- Carries the front end of a ring that holds a dental disc and turns about a horizontal axis. The rear end is driven; this end only guides.
- All distances run forward from the ring's centre, along the axis.
- Ring lug: flat upper face 10 mm below the axis, 30 mm wide, ending at 73. M3 threads at 68.5, 11 mm to each side. Hole for a 4 mm dowel at 67, on the centre line.
- Bearings: two sealed 8 mm bores, 6 wide, at 74.5 to 80.5 and 82 to 88. A spring between their inner rings pushes with 20 N. The pivot must float lengthwise in them.
- A clamping cap turns within 58 mm of the centre. Nothing may pass 90.
- Load: up to 30 N across the axis, in abrasive dust.
- Yearly need: 1,000.

The pivot joins a flat lug to a round bearing seat, so it is a block with a journal on it. I turn it from stainless 303, which cuts freely and needs no coating, then mill the block and grind the journal.

- The journal is 7.99 mm, so it slides in the 8 mm bearings. It runs from 74 to 88.
- An 11 mm shoulder ends at 74, 0.5 mm short of the first bearing, which leaves the pivot free to float.
- With all 30 N on the outer bearing, the journal's root bends at 30 x 11 / 50 = 7 MPa. The bearing sets the size, not the strength.
- The block is 32 mm wide and starts at 60, 2 mm clear of the cap. It is 15.5 mm high, so M3 heads sink 3.3 mm into its top.
- A 3.98 mm hole, 8 mm deep, grips the dowel that sets the ring on the axis.

CAD program (OpenSCAD, mm):

```openscad
// Front pivot. From the ring's centre, z runs forward along the axis and y runs up.

$fn = 96;

CLEAR = 3.4;  // M3
SINK_D = 6;  // counterbore for M3
SINK_H = 3.3;
PRESS = 0.02;
DOWEL_D = 4;
DOWEL_HOLE = 8;
FRAME_Y = 88;
INSIDE = 76;
JOURNAL_D = 8;
FLANGE_T = 1.5;
SHOULDER_D = 11;
JOURNAL_FIT = 0.01;
PIVOT_SHOULDER = INSIDE - FLANGE_T - 0.5;  // stands clear of its bearing
LEAD = 0.5;  // chamfer on shaft ends
RING_Z = [-15, -10];
EAR_Y = 73;
EAR_SCREW_X = 11;
EAR_SCREW_Y = 68.5;
BLOCK_TOP = 5.5;
EAR_DOWEL_Y = 67;  // a dowel in each ear puts the ring on the axis
PIVOT_Y = 60;
PIVOT_W = 32;
PIVOT_R = 2;
eps = 0.01;

// A body of revolution about z from its (diameter, z) corners.
module turned(profile) {
    rotate_extrude()
        polygon([for (p = profile) [p[0] / 2, p[1]]]);
}

// The plane at y, seen from below; its normal is -y.
module across_y(y) {
    translate([0, y, 0])
        rotate([90, 0, 0])
            children();
}

module pivot_block(end = EAR_Y) {
    hull() {
        for (side = [-1, 1])
            translate([side * (PIVOT_W / 2 - PIVOT_R), PIVOT_Y + PIVOT_R])
                circle(PIVOT_R);
        translate([-PIVOT_W / 2, PIVOT_Y + PIVOT_R])
            square([PIVOT_W, end - PIVOT_Y - PIVOT_R]);
    }
}

// From its end inward: a seat on which a 698 bearing floats, and its shoulder.
function journal(root, shoulder, end, stock = 0) =
    let (d = JOURNAL_D - JOURNAL_FIT + 2 * stock)
    [[d - 2 * LEAD, end], [d, end - LEAD], [d, shoulder], [SHOULDER_D, shoulder], [SHOULDER_D, root]];

module counterbore_hole() {
    translate([0, 0, -eps]) {
        cylinder(d = CLEAR, h = BLOCK_TOP - RING_Z[1] + 2 * eps);
        cylinder(d = SINK_D, h = SINK_H + eps);
    }
}

module pivot() {
    difference() {
        union() {
            across_y(BLOCK_TOP)
                linear_extrude(BLOCK_TOP - RING_Z[1])
                    pivot_block();
            turned(concat([[0, FRAME_Y]], journal(EAR_Y, PIVOT_SHOULDER, FRAME_Y), [[0, EAR_Y]]));
        }
        for (x = [-EAR_SCREW_X, EAR_SCREW_X])
            across_y(BLOCK_TOP)
                translate([x, EAR_SCREW_Y, 0])
                    counterbore_hole();
        across_y(RING_Z[1])
            translate([0, EAR_DOWEL_Y, -DOWEL_HOLE])
                cylinder(d = DOWEL_D - PRESS, h = DOWEL_HOLE + eps);
    }
}

pivot();
```
